In a steerable nose leg, a coil spring pushes up against the lower end of a fixed aluminium sleeve while the strut, and the spring with it, turns 30° each way. Something must let the spring's end slip without wearing the sleeve. On one common axis lie the 20 mm strut, the spring, 32 mm outside and 22 inside, and the sleeve's end face, 43 mm outside with a flush 26 mm bronze bush in it. There is 3 mm between spring and sleeve. The spring presses with 220 N at rest and about 820 N at full stroke. Grit and water reach the place. One goes into each aircraft, 40 a year.

Slow turning under load, with grit and little grease, suits phosphor bronze. It runs against both the steel spring and the aluminium sleeve without seizing.

The washer fills the 3 mm gap. At 40 mm outside it covers the spring's end with 4 mm to spare all round and stays within the sleeve's 43. Counting only the sleeve's own face outside its bush, 820 N lies on about 650 mm², or 1.3 MPa, which is light for bronze. With a friction coefficient of 0.15 at a 16 mm radius, the drag on the steering is 2 N m at full stroke.

The bore is 20.3 mm, so it centres on the strut without gripping it. I turn and bore it off the bar, with 0.3 mm chamfers on the outer edges.

CAD program (CadQuery, mm):

```python
"""Thrust washer."""

import cadquery as cq

STRUT_D = 20
STRUT_SPAN = (262, 690)
SLEEVE_SPAN = (492, 680)
CROWN = (100, 40, 30)
SPRING_SPAN = (STRUT_SPAN[0] + CROWN[2], SLEEVE_SPAN[0] - 3)
THRUST_WASHER = (40, STRUT_D + 0.3, SLEEVE_SPAN[0] - SPRING_SPAN[1])


def turned(profile):
    """A piece revolved about z from (radius, z) points."""
    return cq.Workplane("XZ").polyline(profile).close().revolve(360, (0, 0), (0, 1))


def spacer_profile(d, bore, length):
    return [(bore / 2, 0), (d / 2 - 0.3, 0), (d / 2, 0.3), (d / 2, length - 0.3), (d / 2 - 0.3, length), (bore / 2, length)]


result = turned(spacer_profile(*THRUST_WASHER))
```
